- The visible face of a small drawer for jewellery, and the piece by which it is pulled.
- Opening: 88 mm wide and 30 mm high; the drawer must slide freely.
- Datum: the drawer's underside and middle.
- Bottom: 3 mm thick, 87 mm wide.
- Sides: 4 mm thick and 26 mm high; they stand on the bottom, with their outer faces 87 mm apart.
- Bottom and sides end together, 3 mm behind the drawer's front face. The front may reach further in between the sides.
- Knob: a round spigot, 2.9 mm in diameter and 6 mm long, glued in the centre.
- Load: a light pull on the knob, which must not drag the front off.
- 360 a year, three to a box.

A pull on the knob tries to peel this piece off the drawer, so it needs more than glue on end faces. It is 6 mm thick and rebated 3 mm deep: 4 mm wide at each end for the sides, and 3 mm high along the bottom. The thicker middle, 79 x 26 mm, fits between the sides and above the bottom, so each joint has glue on two faces and locates itself.

The outside is 87 x 29 mm, which leaves 0.5 mm on each side of the opening and 1 mm in height.

A 3 mm hole at mid-height goes right through. It gives the knob's spigot its full 6 mm of hold and 0.05 mm all round for glue.

The face is meant to be a pleasant find, so the wood is varnished rosewood. Rebates and hole are all cut from the back in one setting on the router.

The model, in CadQuery:

```python
"""Drawer front."""

import cadquery as cq

LENGTH = 400
WALL = 12
PLAY = 0.5
IN_Y = LENGTH / 2 - WALL
BAY = 46
THIN = 6
SHELF_Y = IN_Y - BAY - THIN
BEARER_T, BEARER_H = 4, 30
DRAWERS = 3
DRAWER_PITCH = (2 * SHELF_Y + BEARER_T) / DRAWERS
DRAWER_W, DRAWER_H = DRAWER_PITCH - BEARER_T - 2 * PLAY, BEARER_H - 2 * PLAY
DRAWER_SIDE, DRAWER_BOTTOM = 4, 3
SPIGOT_D = 3


def make_drawer_back():
    """Rebated for the sides and the bottom; z = 0 is its outer face."""
    outer = cq.Workplane("XY", origin=(0, 0, -THIN / 2)).box(
        DRAWER_W, DRAWER_H, THIN / 2, centered=(True, False, False)
    )
    inner = cq.Workplane("XY", origin=(0, DRAWER_BOTTOM, -THIN)).box(
        DRAWER_W - 2 * DRAWER_SIDE,
        DRAWER_H - DRAWER_BOTTOM,
        THIN,
        centered=(True, False, False),
    )
    return outer.union(inner)


result = (
    make_drawer_back()
    .faces(">Z")
    .workplane(origin=(0, DRAWER_H / 2, 0))
    .hole(SPIGOT_D)
)
```
